- 400,000 a year: one wheel for all four corners of a toy car, two of them driven.
- Axle: 2 mm steel, knurled near its ends. The wheel's inner end must stop exactly 5 mm from the axle's end, because it also limits the axle's side play.
- A child pushes the wheel on by hand, with about 20 N.
- Rolling diameter 18 mm, fixed by the gearing and the axle's height.
- Bodywork reaches 2.7 mm outward from the wheel's inner end, with a 5.4 mm opening round the axle. Only the hub may pass there.
- Loads: 15 N down on one wheel, and up to 15 N mm of torque when the car is pushed with its motor jammed.
- Floors indoors and paving; it should look like a racing wheel.

At this number the wheel must leave the press finished, so hub, spokes and tyre are one ABS moulding.

The hub's bore is blind and exactly 5 mm deep, so the axle's end sets the position without a gauge. The bore is 2.1 mm, free on the axle, and the knurl bites 0.04 mm into three small ribs along it for the torque. The hub is 4.4 mm across, which leaves 0.5 mm all round in the bodywork's opening. The tyre starts 3.2 mm out, clear of the bodywork by 0.5 mm.

The tyre is 5.6 mm wide and cored from the inner side, so that it doesn't sink. Its tread has two rows of 20 blocks, half a pitch apart. The mould parts between the rows at the largest diameter, and each row pulls out its own way. Three 2 mm spokes and a raised rim give the look.

The part in build123d (millimetres):

```python
"""Wheel. About z, the hub's inner end on z = 0."""

import math
from build123d import *

PEG_PLAY = 0.1
RIB_GRIP = 0.04
RIB_CREST = 0.05
WHEEL_D = 18
AXLE_D = 2
AXLE_L = 48
HUB_Y = 19
HUB_D, HUB_L = 4.4, 6.4
TYRE_FROM, TYRE_W = 3.2, 5.6  # from the hub's inner end
RIM_D, RIM_BORE, RIM_H = 12.4, 10.4, 1
SPOKES, SPOKE_W, SPOKE_T, SPOKE_RING = 3, 2, 2, 9.2
BLOCKS, GROOVE_W, GROOVE_DEPTH = 20, 1.1, 0.5


def polygon(points):
    return Face(Wire.make_polygon(points))


def turned(profile):
    """A solid of revolution about z from (r, z) corners."""
    return Solid.revolve(Plane.XZ * polygon(profile), 360, Axis.Z)


def crush_rib(r, z0, z1, way=1):
    """A sharp rib on the +x side of a peg (way 1) or bore (-1), its crest at radius r. It has its full height from z0 to z1, and then runs out."""
    foot, apex, end = r - way * 0.3, r + way * RIB_CREST / 2, z1 + math.copysign(0.5, z1 - z0)
    ridge = Solid.extrude(Pos(0, 0, z0) * polygon([(apex, 0), (apex - way * 0.5, 0.5), (apex - way * 0.5, -0.5)]), (0, 0, end - z0))
    return ridge & turned([(foot, z0), (r, z0), (r, z1), (r - way * 0.15, end), (foot, end)])


def pin_hole(d, depth, lead=0.3):
    """A straight bore for a shaft, with a chamfered mouth at z = 0."""
    return turned([(0, 0), (d / 2 + lead, 0), (d / 2, lead), (d / 2, depth), (0, depth)])


r, face, middle = WHEEL_D / 2, TYRE_FROM + TYRE_W, TYRE_FROM + TYRE_W / 2
spoke_top = TYRE_FROM + SPOKE_T + 0.4
with BuildPart() as wheel:
    with BuildSketch(Plane.XZ):
        Polygon((SPOKE_RING / 2, TYRE_FROM), (r - 0.5, TYRE_FROM), (r - 0.06, TYRE_FROM + 0.6), (r, middle), (r - 0.06, face - 0.25), (r - 0.25, face),
                (RIM_D / 2, face), (RIM_D / 2, face + RIM_H - 0.2), (RIM_D / 2 - 0.2, face + RIM_H), (RIM_BORE / 2 + 0.1, face + RIM_H),
                (RIM_BORE / 2, spoke_top), (SPOKE_RING / 2, spoke_top), align=None)
        Polygon((6.1, TYRE_FROM), (7.5, TYRE_FROM), (7.4, face - 1.5), (6.3, face - 1.5), align=None, mode=Mode.SUBTRACT)  # cores the tyre
        Polygon((0, 0), (HUB_D / 2 - 0.1, 0), (HUB_D / 2, TYRE_FROM), (HUB_D / 2 - 0.05, HUB_L - 0.2), (HUB_D / 2 - 0.25, HUB_L), (0, HUB_L), align=None)
    revolve(axis=Axis.Z)
    with BuildSketch(Plane.XY.offset(TYRE_FROM)):
        with PolarLocations(0, SPOKES):
            with Locations((1.5, 0)):
                Rectangle(SPOKE_RING / 2 - 1.2, SPOKE_W, align=(Align.MIN, Align.CENTER))
    extrude(amount=SPOKE_T)
    for way, stagger in ((1, 180 / BLOCKS), (-1, 0)):  # two rows of blocks, half a pitch apart
        with BuildSketch(Plane.XY.offset(middle)):
            with PolarLocations(r - GROOVE_DEPTH, BLOCKS, stagger):
                Polygon((0, -GROOVE_W / 3), (1, -GROOVE_W), (1, GROOVE_W), (0, GROOVE_W / 3), align=None)
        extrude(amount=way * TYRE_W, mode=Mode.SUBTRACT)
    depth = AXLE_L / 2 - HUB_Y
    add(pin_hole(AXLE_D + PEG_PLAY, depth), mode=Mode.SUBTRACT)
    with PolarLocations(0, SPOKES):  # the knurl bites into these ribs; about 20 N push the wheel on
        add(crush_rib(AXLE_D / 2 - RIB_GRIP, depth, 1.2, -1))

result = wheel.part
```
